The rim of a robot's driven wheel is also the housing of its motor and gears. Lengths are from its middle, outboard positive.

- Tyre: solid rubber, bonded on, 142 bore, 138 long.
- Covers at both ends: 122 mm spigots, 10 long, each with an O-ring. The flange and the plate that hold them each have six 5.5 mm holes on a 132 circle.
- A ring gear, 121 across, sits at 29.5 to 41.5, against a seal wall of the same diameter at 23.5 to 29.5. Both are pressed in from the outboard end. The gear is knurled, 0.08 oversize, and bonded as well, which keeps it from turning.
- The motor's bell, 112 across, spins inside as far as 19.5.
- Loads: 1,600 N upward and 1,600 N sideways at the tread, 117.5 mm from the axis; 69 Nm through the ring gear.
- Outdoors, wet.
- 240 a year.

Everything inside must run true to the tyre, so the rim is one turned piece. I start from 6061 tube, which wastes little metal, and anodise it.

The main bore is 118, which leaves 3 mm round the spinning bell and a 12 mm wall. At 23.5 it steps up to 121. That shoulder stops the seal wall, and the ring gear then stops against the wall. The seats of ring gear and outboard cover are cut in one chucking, so gears and bearing share an axis.

Both ends open to 122 for the spigots. The outboard one is 1 mm wider than the gear's seat, so the ring gear passes it without scoring the face on which the O-ring seals.

Six M5 holes are tapped 12 deep in each end. On the 132 circle they lie in the middle of the 10 mm wall there, with 2.5 mm of metal on either side.

The part in FreeCAD (millimetres):

```python
"""Rim."""

import math
import FreeCAD as App
import Part
from FreeCAD import Vector

PITCH = {3: 0.5, 4: 0.7, 5: 0.8, 6: 1, 8: 1.25}  # ISO 262, coarse
CORE = {3: 2.5, 4: 3.3, 5: 4.2, 6: 5, 8: 6.8}


def circle(diameter, count, start=0):
    return [(diameter / 2 * math.cos(a), diameter / 2 * math.sin(a)) for a in (math.radians(start + 360 * k / count) for k in range(count))]


RIM_D = 142
RIM_Z = 69
RIM_SCREWS = circle(132, 6)
RIM_BORE = 118
RIM_PILOT = 122
PILOT_L = 10
MESH_Z = (29.5, 41.5)
RING_D = 121
GREASE_WALL_Z = MESH_Z[0] - 6
RIM_OUTSIDE = [(RIM_D, -RIM_Z, 1), (RIM_D, RIM_Z, 1)]
RIM_INSIDE = [(RIM_PILOT, -RIM_Z, 1), (RIM_PILOT, PILOT_L + 1 - RIM_Z), (RIM_BORE, PILOT_L + 1 - RIM_Z), (RIM_BORE, GREASE_WALL_Z),
              (RING_D, GREASE_WALL_Z), (RING_D, RIM_Z - PILOT_L - 2), (RIM_PILOT, RIM_Z - PILOT_L - 1), (RIM_PILOT, RIM_Z, 1)]
RIM_BORES = [(Vector(x, y, s * RIM_Z), Vector(0, 0, -s)) for x, y in RIM_SCREWS for s in (1, -1)]


def chamfered(outside, inside):
    """The closed half section (radius, z) of a turned piece, with its chamfers drawn out."""
    corners = [(Vector(p[0] / 2, 0, p[1]), p[2] if len(p) > 2 else 0) for p in (*outside, *reversed(inside))]
    points = []
    for k, (corner, size) in enumerate(corners):
        neighbours = corners[k - 1][0], corners[(k + 1) % len(corners)][0]
        points += [corner + (other - corner).normalize() * size for other in neighbours] if size else [corner]
    return points


def turned(points):
    """Revolves a half section about Z."""
    section = Part.Face(Part.makePolygon([*points, points[0]]))
    return section.revolve(Vector(0, 0, 0), Vector(0, 0, 1), 360)


def cutter(d, depth):
    """What a drill and tap take out of a blind hole, along +Z from the origin."""
    r, core = d / 2, CORE[d] / 2
    drilled = depth + 2.5 * PITCH[d]
    corners = [(0, 0), (r, 0), (r, depth), (core, depth), (core, drilled), (0, drilled + 0.6 * core)]
    return turned([Vector(x, 0, z) for x, z in corners])


rim = turned(chamfered(RIM_OUTSIDE, RIM_INSIDE))
tapped = cutter(5, 12)
rim = rim.cut([tapped.transformed(App.Placement(at, App.Rotation(Vector(0, 0, 1), along)).toMatrix()) for at, along in RIM_BORES])

result = rim
Part.show(result)
```
